- Bears a rotary handle on a cabinet door, marks its positions and guides its lock bar. 3,000 a year.
- Datum: the handle's axis on the door face; y up, z outward, angles anticlockwise.
- Handle: a 30 mm spigot turns in this part; the hub, 48 mm, runs at z = 3. Its lever has three positions to mark, 26°, -23° and -42°; the tail opposite, which ends at radius 26.5 mm with its underside at z = 7, points to the marks.
- With the handle at 0°, stop faces inside its hub stand at 45° and 150°, out to radius 21 mm. Stop it at +30° and -45°.
- Lock bar: 4 mm thick, 15 mm high, below the hub, lifting 7.5 mm. Lifted, its padlock holes are at y = -39, -54.3, -69.6 and -84.9, z = 8.8, 7 mm wide, for 6.35 mm shackles. Unlifted, they must be covered.
- Three M4 screws at radius 29.5 mm: 90°, 230°, 310°.
- A forced, locked handle pushes the bar sideways with 300 N at y = -20.

Bearing, stops, marks and a deep guide in one visible piece make this a zinc die casting, parted at its back and painted.

The plate is 3 mm thick with a 0.5 mm rim. The bearing hole narrows from 30.5 to 30.2 mm with the draft. A rib from 75° to 105°, out to radius 20.6 mm, meets the hub's two faces at +30° and -45°. Low studs mark the positions.

The guide is 13.2 mm wide and stands 18 mm high. Its channel is cored from behind with 3° draft: 6 mm wide at the door, 4.4 mm at the top, where it steadies the 4 mm bar. Four notches, 9 mm wide, admit the shackles. The bridges between them cover the holes until the bar is lifted.

The sideways push is greatest at the end next to the hub, so the guide is widened to 20 mm there. About 340 N at 12 mm height gives some 110 MPa, even if one wall carries it alone.

The model, in FreeCAD:

```python
"""Position plate."""

from math import acos, atan2, cos, degrees, radians, sin, sqrt, tan
import FreeCAD as App
import Part
from FreeCAD import Vector

DRAFT = 1
CORE_DRAFT = 3


def polar(radius, angle, about=Vector()):
    a = radians(angle)
    return about + Vector(radius * cos(a), radius * sin(a), 0)


PLATE_T, BEAD, PLATE_SCREWS = 3, 0.5, [polar(29.5, a) for a in (90, 230, 310)]
ON, OFF, LOCK = 26, -23, -42  # the handle at the plate's three marks
SPIGOT = 30
LOCK_T = 4
LOCK_H = 15
PADLOCKS = [-39 - 15.3 * i for i in range(4)]
CHANNEL = (-106, -16.8)
STOP_RIB = (75, 105)


def drafted(profile, z0, z1, draft=DRAFT):
    """The profile at z0, narrowing toward z1. profile(inset) gives its wire."""
    inset = abs(z1 - z0) * tan(radians(draft))
    wires = [profile(0).translated(Vector(0, 0, z0)), profile(inset).translated(Vector(0, 0, z1))]
    return Part.makeLoft(wires, True, True)


def outline(points, r=0, inset=0):
    """A convex, counterclockwise polygon with rounded corners, moved in by the inset."""
    points = [Vector(u, v, 0) for u, v in points]
    corners = []
    for i, p in enumerate(points):
        t0 = (p - points[i - 1]).normalize()
        t1 = (points[(i + 1) % len(points)] - p).normalize()
        n0, n1 = Vector(t0.y, -t0.x, 0), Vector(t1.y, -t1.x, 0)
        miter = (n0 + n1) * (1 / (1 + n0.dot(n1)))
        if r:
            centre = p - miter * r
            middle = (n0 + n1).normalize()
            corners.append([centre + n * (r - inset) for n in (n0, middle, n1)])
        else:
            corners.append([p - miter * inset])
    edges = []
    for corner, following in zip(corners, corners[1:] + corners[:1]):
        if r:
            edges.append(Part.Arc(*corner).toShape())
        edges.append(Part.LineSegment(corner[-1], following[0]).toShape())
    return Part.Wire(edges)


def block(x0, x1, y0, y1, z0, z1, r=0, draft=DRAFT):
    points = [(x0, y0), (x1, y0), (x1, y1), (x0, y1)]
    return drafted(lambda inset: outline(points, r, inset), z0, z1, draft)


def boss(points, d, z0, z1, draft=DRAFT):
    h = z1 - z0
    return [Part.makeCone(d / 2, d / 2 - h * tan(radians(draft)), h, p + Vector(0, 0, z0)) for p in points]


def both(points):
    """A right half and its mirror image."""
    return [*points, *[(-u, v) for u, v in reversed(points)]]


O = [Vector()]


def arc_block(r, start, end, z0, z1):
    """A piece of a ring round the spigot."""
    h = z1 - z0
    inset = h * tan(radians(DRAFT))
    inner = SPIGOT / 2 + 1
    ring = Part.makeCone(r, r - inset, h, Vector(0, 0, z0)).cut(
        Part.makeCone(inner, inner + inset, h, Vector(0, 0, z0)))
    ends = [polar(2 * r, a) for a in sorted((start, end))]
    points = [(0, 0), *((e.x, e.y) for e in ends)]
    return ring.common(drafted(lambda i: outline(points, 0, i), z0, z1))


def plate_cores():
    """The lock bar's channel, the spigot's bearing and the screw holes, all drawn from behind."""
    return [
        block(-LOCK_T / 2 - 1, LOCK_T / 2 + 1, *CHANNEL, 0, LOCK_H + 0.3, draft=CORE_DRAFT),
        *boss(O, SPIGOT + 0.5, 0, PLATE_T, CORE_DRAFT),
        *boss(PLATE_SCREWS, 4.8, 0, PLATE_T, CORE_DRAFT),
    ]


left, top, foot, neck = -39.5, 35, -103.5, 8.5


def plate_outline(inset=0):
    """The plate's edge, moved in by the inset."""
    # the hollow arc from the round head to the neck
    start, end = polar(top, -48), Vector(neck, -58, 0)
    chord = end - start
    centre = (start + end) * 0.5 + Vector(-chord.y, chord.x, 0).normalize() * sqrt(
        42**2 - (chord.Length / 2) ** 2)
    head, hollow = top - inset, 42 + inset

    # where the head meets the hollow
    d = centre.Length
    angle = atan2(centre.y, centre.x) + acos((d**2 + head**2 - hollow**2) / (2 * d * head))
    start = polar(head, degrees(angle))
    end = centre + (end - centre) * (hollow / 42)
    middle = centre + (start + end - centre * 2).normalize() * hollow

    edges = []
    last = end
    for x, y, a in (
        (neck - 4.5, foot + 4.5, 0),
        (left + 4.5, foot + 4.5, -90),
        (left + 4.5, top - 4.5, -180),
    ):
        corner = [polar(4.5 - inset, a - turn, Vector(x, y, 0)) for turn in (0, 45, 90)]
        edges.append(Part.LineSegment(last, corner[0]).toShape())
        edges.append(Part.Arc(*corner).toShape())
        last = corner[-1]
    edges.append(Part.LineSegment(last, Vector(0, head, 0)).toShape())
    edges.append(Part.Arc(Vector(0, head, 0), polar(head, 21), start).toShape())
    edges.append(Part.Arc(start, middle, end).toShape())
    return Part.Wire(edges)


p = Part.Face(plate_outline()).extrude(Vector(0, 0, PLATE_T + BEAD))
p = p.makeChamfer(0.5, [e for e in p.Edges if e.BoundBox.ZMin > PLATE_T])
p = p.cut(drafted(lambda inset: plate_outline(1.2 + inset), PLATE_T + BEAD, PLATE_T, CORE_DRAFT))

# the lock's housing, with a fillet round its foot
p = p.fuse(block(-6.6, 6.6, foot + 2, -30, 1, LOCK_H + 3, r=2)).removeSplitter()
p = p.makeFillet(0.5, [
    e for e in p.Edges
    if all(abs(v.Z - PLATE_T) < 1e-4 and abs(v.X) < 6.6 and foot + 2 < v.Y < -30 for v in e.Vertexes)
])
p = p.fuse(block(-10, 10, -34.5, -30, 1, LOCK_H + 2, r=2, draft=3)).removeSplitter()
web = both([(5.5, -52), (15.5, -28.5)])
p = p.fuse(drafted(lambda inset: outline(web, 1.5, inset), PLATE_T, PLATE_T + 1.2, draft=20)).removeSplitter()

for y in PADLOCKS:
    p = p.cut(block(-12, 12, y - 4.5, y + 4.5, LOCK_H + 3, 5.3, draft=3))
for core in plate_cores():
    p = p.cut(core)
for mark in boss([polar(27, 180 + a) for a in (ON, OFF, LOCK)], 4.4, PLATE_T, PLATE_T + 1.2, draft=35):
    p = p.fuse(mark)
p = p.fuse(arc_block(20.6, *STOP_RIB, PLATE_T, PLATE_T + 4.5))  # stops the handle

result = p.removeSplitter()
Part.show(result)
```
